The fork joins a robot's forearm to its tilting hand and houses the gears between. Origin: where roll and bend axes cross; x forward, y left along the bend axis. The forearm's flange lies at x = -335: 168 across, 112 mm spigot, eight M8 on 150, a 6 mm pin at y = 75. The hand is 120 wide, reaches up to 59 mm from its own axis, sweeps a 79 mm radius at its back and bends 120° each way. A mastering gauge drops into a 6 mm hole in the top of the right cheek, at x = 0, y = -84.

A reducer, body 116 and rim 140 with twelve M6 on 128, seats its rim at y = -100. Bearing cartridges sit at x = -140 (87 mm bore, face y = -121.5, four M5 on 98) and at x = -140 and 0 (70 mm, y = 73.5, M5 on 84). Belts run dry outside them, with M8 tension rollers at x = -78, 18.7 above centre on the right and below on the left. Gears run in grease. An emergency stop puts up to 2 kN m on the forearm flange. 300 a year, and light.

It hangs at the far end of an arm, so weight counts: A356 aluminium, heat-treated, sand-cast on its side round cores that form the gear chamber and the gap between the cheeks.

The cheeks stand 128 apart, which leaves the hand 4 mm each side, and the throat is cast to 83 mm radius, 4 mm clear of its back. The right cheek is 48 mm thicker than the left because the reducer lies inside it. The outer faces are milled at y = -146 and 98, and each carries eight M5 threads for a cover over its belt pocket.

The cartridge bores are cast 6 mm small and then finished, with a long lead-in at the mouth so that an O-ring isn't cut. At the forearm joint 2 kN m pulls the worst screw with about 4 × 2,000 / (8 × 0.15) = 6.7 kN, so eight M8 are enough, in threads that run through the 20 mm flange. Grease goes in at the neck and leaves by two drains in the underside, beyond the gears.

The model, in CadQuery:

```python
"""Wrist fork."""

import math
import cadquery as cq

BEND_RANGE = (-120, 120)
DRAFT = 1.5
STOCK = 3  # machining stock on castings
LEAD = 0.5  # lead-in chamfer
SEAL_LEAD = (0.7, 2)  # depth and length of the 20 degree lead-in for an O-ring or a lip seal, ISO 3601-2
METRIC = {5: (0.8, 4.2), 6: (1, 5), 8: (1.25, 6.8)}  # pitch and core
WAYS = {"+X": (1, 0, 0), "-X": (-1, 0, 0), "+Y": (0, 1, 0), "-Y": (0, -1, 0), "+Z": (0, 0, 1), "-Z": (0, 0, -1)}


def facing(way, x=0, y=0, z=0):
    """A place whose own Z looks that way."""
    return cq.Location(cq.Plane((x, y, z), (0, 1, 0) if way[1] == "X" else (1, 0, 0), WAYS[way]))


def up(height):
    return cq.Location((0, 0, height))


def polar(radius, angle):
    return radius * math.cos(math.radians(angle)), radius * math.sin(math.radians(angle))


def ring(pcd, count, start=0):
    return tuple(polar(pcd / 2, start + 360 * k / count) for k in range(count))


CENTRE = ((0, 0),)
DRILL_POINT = 140


def round_body(points, radius=0):
    """A solid turned about Z from (diameter, z) corners."""
    section = cq.Face.makeFromWires(cq.Wire.makePolygon([cq.Vector(d / 2, 0, z) for d, z in points], close=True))
    if radius:
        section = section.fillet2D(radius, [v for v in section.Vertices() if v.X > 1e-6])
    return cq.Solid.revolve(section, 360, cq.Vector(0, 0, 0), cq.Vector(0, 0, 1))


def seat(at, d, depth, over=0, lead=None):
    """Round face or bore; a fit has a lead-in of (depth, length)."""
    top = over + 0.01
    mouth = [(d, top)]
    if lead:
        deep, long = lead
        mouth = [(d, -long), (d + 2 * deep, 0), (d + 2 * deep, top)]
    return round_body([(0, -depth), (d, -depth), *mouth, (0, top)]).moved(at)


def drilled(at, points, d, depth, over=0, wide=0, length=0, sink=0):
    """Drilled holes, opened to "wide" over that length, under a spot face "sink"."""
    top = over + 0.01
    outline = [(0, -depth - d / 2 / math.tan(math.radians(DRILL_POINT / 2))), (d, -depth)]
    if wide:
        outline += [(d, -length), (wide, -length)]
    if sink:
        outline += [(outline[-1][0], 0), (sink, 0)]
    hole = round_body([*outline, (outline[-1][0], top), (0, top)])
    return cq.Workplane(cq.Plane(at)).pushPoints(points).eachpoint(lambda loc: hole.moved(loc), True)


def tapped(at, points, size, thread, over=0, sink=0):
    pitch, core = METRIC[size]
    return drilled(at, points, core, thread + math.ceil(3 * pitch), over, size, thread, sink)


def reamed(at, points, d, depth):
    return drilled(at, points, d - 0.2, depth + 2, 0, d, depth)


def grease_ports(at, points, depth, over=STOCK + 1):
    """M10x1 under a spot face."""
    return drilled(at, points, 9, depth, over, 10, 14, 18)


def drain_port(at, depth, over=2):
    """M12x1.5 for a taper plug; it is opened while grease is pumped in."""
    return drilled(at, CENTRE, 10.5, depth, over, 12, 14)


def gauge_hole(at, d=6, depth=8):
    """Each axis has a reamed hole in both of its links; in the home pose the mastering gauge drops into the two"""
    return drilled(at, CENTRE, d, depth, 2)


J5_BODY, J5_RIM, J5_FLANGE, J5_OUT = 116, 140, 12, 55
J5_CASE_SCREW, J5_CASE_HOLES = 6, ring(128, 12, 15)
NECK_X = -335  # the joint with the forearm, from the origin
COLLAR_D = 168
COLLAR_SCREWS, COLLAR_DOWEL = ring(150, 8, 22.5), ((75, 0),)
NOSE_D = 112
CROSS_X = -140  # the two cross shafts, behind the J5 axis
FORK_GAP, THIN_FACE, THICK_BY = 64, 98, 48  # the cheek that holds the J5 reducer is thicker
THICK_FACE = -THIN_FACE - THICK_BY
FORK_ROWS = [(THICK_FACE - STOCK, 86, 69), (-105, 94, 82), (-55, 96, 90), (0, 97, 93), (55, 94, 85), (THIN_FACE + STOCK, 86, 69)]
COVER_R = 86
COVER_REAR_R = 69
COVER_RIM = 15
COVER_SCREWS = (*[polar(COVER_R - 8, a) for a in (-90, -30, 30, 90)], *[(CROSS_X + x, y) for x, y in (polar(COVER_REAR_R - 8, a) for a in (97, 152, 208, 263))])
# bore, flange and screws of a cartridge; its mitre gear passes through the bore
SHORT_MOUNT, LONG_MOUNT = (70, 96, ring(84, 4, 45)), (87, 107, ring(98, 4, 45))
CARTRIDGE_SEAT, SHIM_T = 74, 0.5  # the shim under the flange is chosen from 0.3 to 0.7 to set the mesh
HAND_W = 120
HAND_T = 108
J5_BACK_Y = -HAND_W / 2 + 3 - J5_OUT
CARTRIDGE_AXES = [facing("-Y", CROSS_X, -THICK_BY), facing("+Y", CROSS_X), facing("+Y")]  # J5 cross shaft, J6 cross shaft, J6 pivot shaft
CARTRIDGE_FACES = [(at * up(CARTRIDGE_SEAT - SHIM_T), *mount) for at, mount in zip(CARTRIDGE_AXES, (LONG_MOUNT, SHORT_MOUNT, SHORT_MOUNT))]
BELT_AXES = [facing("-Y", y=-THICK_BY), facing("+Y")]  # the driven pulleys, on the J5 axis
TENSIONER = cq.Location((-78, 18.7, 75))


def oblong(at, front, rear):
    """Two arcs, about J5 and about the cross shafts, and their tangents."""
    angle = 90 + math.degrees(math.asin((rear - front) / CROSS_X))
    (a, b), (c, d) = polar(front, angle), polar(rear, angle)
    return (
        cq.Workplane(cq.Plane(at))
        .moveTo(a, -b)
        .threePointArc((front, 0), (a, b))
        .lineTo(CROSS_X + c, d)
        .threePointArc((CROSS_X - rear, 0), (CROSS_X + c, -d))
        .close()
    )


def fork_skin():
    cheeks = cq.Solid.makeLoft([oblong(facing("+Y", y=y), front, rear).val() for y, front, rear in FORK_ROWS])
    neck = round_body([(0, NECK_X - STOCK), (COLLAR_D, NECK_X - STOCK), (COLLAR_D, NECK_X + 19), (128, NECK_X + 21), (126, -255),
                       (140, -215), (164, -160), (0, -160)], 4)
    return cq.Workplane(obj=cheeks).union(cq.Workplane(obj=neck.moved(facing("+X"))))


def fork_rooms():
    """The gap in which the hand swings, the mitre chamber and the two belt pockets."""
    gap = cq.Workplane("XZ").circle(83).extrude(FORK_GAP, both=True)
    for limit in BEND_RANGE:
        swing = (
            cq.Workplane("XZ")
            .transformed(rotate=(0, 0, limit))
            .center(110, 0)
            .rect(220, HAND_T + 18)
            .extrude(FORK_GAP, both=True)
        )
        gap = gap.union(swing)
    gap = gap.union(cq.Workplane("XZ").center(65, 0).rect(130, 260).extrude(FORK_GAP, both=True))

    neck = round_body([(0, NECK_X - 50), (102, NECK_X - 50), (102, -250), (112, -205), (112, -150), (0, -150)], 6)
    cross = round_body([(0, -135), (81, -135), (81, -106), (94, -106), (94, 53), (64, 53), (64, 90), (0, 90)], 3)
    pivot = round_body([(0, -135), (J5_RIM - 4, -135), (J5_RIM - 4, -103), (J5_BODY - 6, -103), (J5_BODY - 6, 0),
                        (64, 0), (64, 90), (0, 90)], 3)
    chamber = (
        cq.Workplane(obj=neck.moved(facing("+X")))
        .union(cq.Workplane(obj=cross.moved(facing("+Y", CROSS_X))))
        .union(cq.Workplane(obj=pivot.moved(facing("+Y"))))
    )

    depth = THIN_FACE + 10 - CARTRIDGE_SEAT - STOCK
    pockets = [
        oblong(at, COVER_R - COVER_RIM + 1, COVER_REAR_R - COVER_RIM + 1).extrude(depth, taper=DRAFT)
        for at in (facing("+Y", y=THICK_FACE - 10), facing("-Y", y=THIN_FACE + 10))
    ]
    return [gap, chamber, *pockets]


J5_SEAT = facing("-Y", y=J5_BACK_Y + J5_FLANGE)
NECK_FACE = facing("-X", NECK_X)
FORK_CUTS = [
    # cover faces
    *[cq.Workplane(cq.Plane(facing(way, -62, y))).rect(320, 200).extrude(STOCK + 1) for way, y in (("-Y", THICK_FACE), ("+Y", THIN_FACE))],
    # J5 flange seat and case pilot
    seat(J5_SEAT, J5_RIM + 1, 0, 27),
    seat(J5_SEAT, J5_BODY, 37, lead=(LEAD, LEAD)),
    # cartridge faces and bores
    *[seat(at, flange + 1, 0, STOCK + 2) for at, d, flange, screws in CARTRIDGE_FACES],
    *[seat(at, d, 22, lead=SEAL_LEAD) for at, d, flange, screws in CARTRIDGE_FACES],
    # forearm face and nose pilot
    seat(NECK_FACE, COLLAR_D + 8, 0, STOCK + 1),
    seat(NECK_FACE, NOSE_D, 17, lead=(LEAD, LEAD)),
]
FORK_HOLES = [
    # cover, J5 case, cartridge and tensioner threads
    *[tapped(facing(way, 0, y), COVER_SCREWS, 5, 12) for way, y in (("-Y", THICK_FACE), ("+Y", THIN_FACE))],
    tapped(J5_SEAT, J5_CASE_HOLES, J5_CASE_SCREW, 17),
    *[tapped(at, screws, 5, 12) for at, d, flange, screws in CARTRIDGE_FACES],
    *[tapped(at * TENSIONER, CENTRE, 8, 14, STOCK, sink=20) for at in BELT_AXES],
    grease_ports(facing("+Y", -265, 61), CENTRE, 16, 8),
    grease_ports(facing("-Y", -265, -61), CENTRE, 16, 8),
    # forearm threads and dowel hole
    tapped(NECK_FACE, COLLAR_SCREWS, 8, 23),
    reamed(NECK_FACE, COLLAR_DOWEL, 6, 11),
    gauge_hole(cq.Location((0, -84, 95))),
    *[drain_port(facing("-Z", CROSS_X + 5, y, z), 46, STOCK + 1) for y, z in ((36, -88), (-80, -85.5))],
]

fork = fork_skin()
for cut in fork_rooms() + FORK_CUTS + FORK_HOLES:
    fork = fork.cut(cut)

result = fork
```
